Two taped electrode stacks, together 127.1 mm wide, 34.0 mm thick and 159.4 mm high, have to slide into a metal battery case with a bore of 128.8 x 34.8 mm without ever touching it, in electrolyte and for life. This part keeps them apart on the bottom and all four sides, and must hang from the insulator, a polypropylene plate 125 x 30.5 mm and 1 mm thick, whose top is 165.4 mm above the bottom of the stacks. Flush with its long sides, a tray 26 mm long in the middle and a foot 6 mm long at each corner reach down from it to the stacks. Electrolyte must still get in from above; one million cells are made a year.

With only 0.8 mm to spare across the thickness, this has to be a film. I use polypropylene, 0.1 mm thick, die-cut flat, creased and folded round the stacks. They then measure 34.2 mm, which leaves 0.6 mm for sliding in.

The film runs down one broad face, under the stacks and up the other, so the bottom has no seam. Flaps 28 mm long fold from both broad faces onto each narrow side, where they lap by 22 mm. A slip in folding cannot open the lap. The creases leave a slit 0.3 mm high at the foot of each narrow side, but the electrode sheets start 2.5 mm up. The doubled flaps make the width 127.5 mm, still 1.3 mm less than the bore.

Above the stacks the two broad panels lean in to the plate's 30.5 mm and end in an upright land 3 mm high, which is heat-tacked along its sides: over the full 3 mm at the tray and feet, and between them only on the lower 0.8 mm of the plate's edge. Film and plate are both polypropylene, so they fuse. The narrow sides end level with the stacks, which leaves a way in for the electrolyte.

The model, in build123d:

```python
"""Stack wrap. Folded under the stacks, lapped on both narrow faces, and drawn in to be heat-tacked along the insulator's sides."""

from build123d import *

HEIGHT = 170
BASE = 1.5
FILM = 0.1
LID_T = 2.5
PLATE_W = 30.5
DEPTH = 6
CATHODES = 69  # in each stack, with one anode more
CATHODE_FOIL = 0.016
ANODE_FOIL = 0.008
CATHODE_COAT, ANODE_COAT = 0.05, 0.04  # on each face, after formation: LiFePO4 of 2.1 g/cm3, graphite of 1.3
SEPARATOR = 0.02
STACK_W = 127
TAPE_T = 0.05
CREASE, FLAP, FLAP_GAP, TACK_H = 0.1, 28, 0.02, 3  # the wrap's folds, lapped side flaps and land on the insulator
SPACER_T = 0.5
TAB_STAND = 0.3
CAN_Z = 2 * FILM
TOP = CAN_Z + HEIGHT
ANODE_T, CATHODE_T = ANODE_FOIL + 2 * ANODE_COAT, CATHODE_FOIL + 2 * CATHODE_COAT
LAYER = ANODE_T + CATHODE_T + 2 * SEPARATOR
STACK_T = CATHODES * LAYER + ANODE_T + 2 * SEPARATOR
STACK_Z = CAN_Z + BASE + SPACER_T + FILM
STACK_H = TOP - LID_T - DEPTH - STACK_Z  # the insulator's tray and feet bear on the stacks
WRAP_Y, WRAP_R, TACK_Y = STACK_T + TAPE_T + FILM / 2, CREASE + FILM / 2, (PLATE_W + FILM) / 2
WRAP_H = STACK_H + DEPTH - 2 * FILM
WRAP_SIDE = [(WRAP_Y, -FILM / 2), (WRAP_Y, STACK_H + TAB_STAND), (TACK_Y, WRAP_H - TACK_H), (TACK_Y, WRAP_H)]
WRAP_X = STACK_W / 2 - 2 * CREASE
FLAP_X = [STACK_W / 2 + TAPE_T + FILM / 2 + k * (FILM + FLAP_GAP) for k in (0, 1)]
FLAP_Z = 3 * CREASE

with BuildPart() as wrap:
    with BuildSketch(Plane.YZ):
        with BuildLine():
            FilletPolyline(*[(-y, z) for y, z in reversed(WRAP_SIDE)], *WRAP_SIDE, radius=WRAP_R)
        trace(line_width=FILM)
    extrude(amount=WRAP_X, both=True)
    for x, side in zip(FLAP_X, (-1, 1)):
        with BuildSketch(Plane.XY.offset(FLAP_Z)):
            with BuildLine():
                FilletPolyline((-x, side * (WRAP_Y - FLAP)), (-x, side * WRAP_Y), (x, side * WRAP_Y), (x, side * (WRAP_Y - FLAP)), radius=WRAP_R)
            trace(line_width=FILM)
        extrude(amount=STACK_H - FLAP_Z)

result = wrap.part
```
